A motor-driven shaft in a prosthetic hand needs a pinion for a hardened wheel of 45 teeth, module 0.6, 20° pressure angle and profile shift -0.3, whose axis is 18 mm away. The shaft is 4.92 mm thick with one flat 1.96 mm from its centre; measured along it, a steel shim lies at z = 0, the shaft's 12 mm shoulder at z = 3, and the wheel's teeth from 0 to 2.5. It turns at 106 rpm in grease, must bear 0.9 N·m when an overload clutch slips, and is made 2,000 times a year in a shop that cannot grind teeth.

The centre distance gives 2 × 18 / 0.6 − 45 = 15 teeth. So few teeth would be undercut without a shift. The wheel's -0.3 is answered by +0.3 here, which thickens the root and keeps the distance.

The pinion fills the 3 mm up to the shoulder, so the wheel's whole 2.5 mm face stays in mesh. The tooth load is 0.9 N·m / 4.5 mm = 200 N. With a form factor of about 0.36 that bends the teeth with some 370 MPa, so I choose 16MnCr5 with a case of 0.12 mm. A shallow case distorts little, and the hobbed teeth stay as they are.

The bore is 5 mm with a flat at 2 mm, which carries the torque; the small gap takes glue. Between bore and tooth roots 1.4 mm of steel remains.

The model, in FreeCAD:

```python
"""Drive pinion."""

import math
import FreeCAD as App
import Part
from FreeCAD import Vector


def polar(radius, angle):
    return Vector(radius * math.cos(math.radians(angle)), radius * math.sin(math.radians(angle)), 0)


FAST_MODULE = 0.6
PINION_TEETH = 15
FAST_SHIFT = 0.3
PRESSURE_ANGLE, BACKLASH, TOPPING = 20, 0.06, 0.1  # in modules; pinions under 12 teeth are topped, so that their tips keep a land
SEAT_D, SEAT_FLAT, PINION_W = 5, 2, 3


def tip_radius(module, count, shift):
    return module * (count / 2 + 1 + shift - TOPPING * (count < 12))


def teeth(module, count, shift):
    """An involute spur gear with a tooth on +x."""
    pitch_r, pressure = module * count / 2, math.radians(PRESSURE_ANGLE)
    base_r, tip_r, root_r = pitch_r * math.cos(pressure), tip_radius(module, count, shift), pitch_r - module * (1.25 - shift)
    thick = module * (math.pi / 2 + 2 * shift * math.tan(pressure) - BACKLASH)

    def half(radius):
        roll = math.acos(min(base_r / radius, 1))
        return math.degrees(thick / 2 / pitch_r + math.tan(pressure) - pressure - math.tan(roll) + roll)

    def flank(angle, side):
        """The edges of one side of a tooth, from the root outwards."""
        edges = []
        if foot_r > root_r:
            foot = angle + side * half(foot_r)
            edges.append(Part.LineSegment(polar(root_r, foot), polar(foot_r, foot)).toShape())
        curve = Part.BSplineCurve()
        curve.interpolate([polar(r, angle + side * half(r)) for r in radii])
        edges.append(curve.toShape())
        return edges

    def arc(radius, start, end):
        return Part.Arc(polar(radius, start), polar(radius, (start + end) / 2), polar(radius, end)).toShape()

    foot_r = max(base_r, root_r)
    radii = [foot_r + (tip_r - foot_r) * (k / 4) ** 1.5 for k in range(5)]
    edges = []
    for angle in (360 * k / count for k in range(count)):
        edges += flank(angle, -1)
        edges.append(arc(tip_r, angle - half(tip_r), angle + half(tip_r)))
        edges += reversed(flank(angle, 1))
        edges.append(arc(root_r, angle + half(foot_r), angle + 360 / count - half(foot_r)))
    return Part.Face(Part.Wire(edges))


def flatted(diameter, flat):
    """A circle with a flat on +x."""
    y = math.sqrt((diameter / 2) ** 2 - flat ** 2)
    top, bottom = Vector(flat, y, 0), Vector(flat, -y, 0)
    return Part.Face(Part.Wire([
        Part.Arc(top, Vector(-diameter / 2, 0, 0), bottom).toShape(),
        Part.LineSegment(bottom, top).toShape(),
    ]))


width = Vector(0, 0, PINION_W)
pinion = teeth(FAST_MODULE, PINION_TEETH, FAST_SHIFT).extrude(width)
pinion = pinion.cut(flatted(SEAT_D, SEAT_FLAT).extrude(width))

result = pinion
Part.show(result)
```
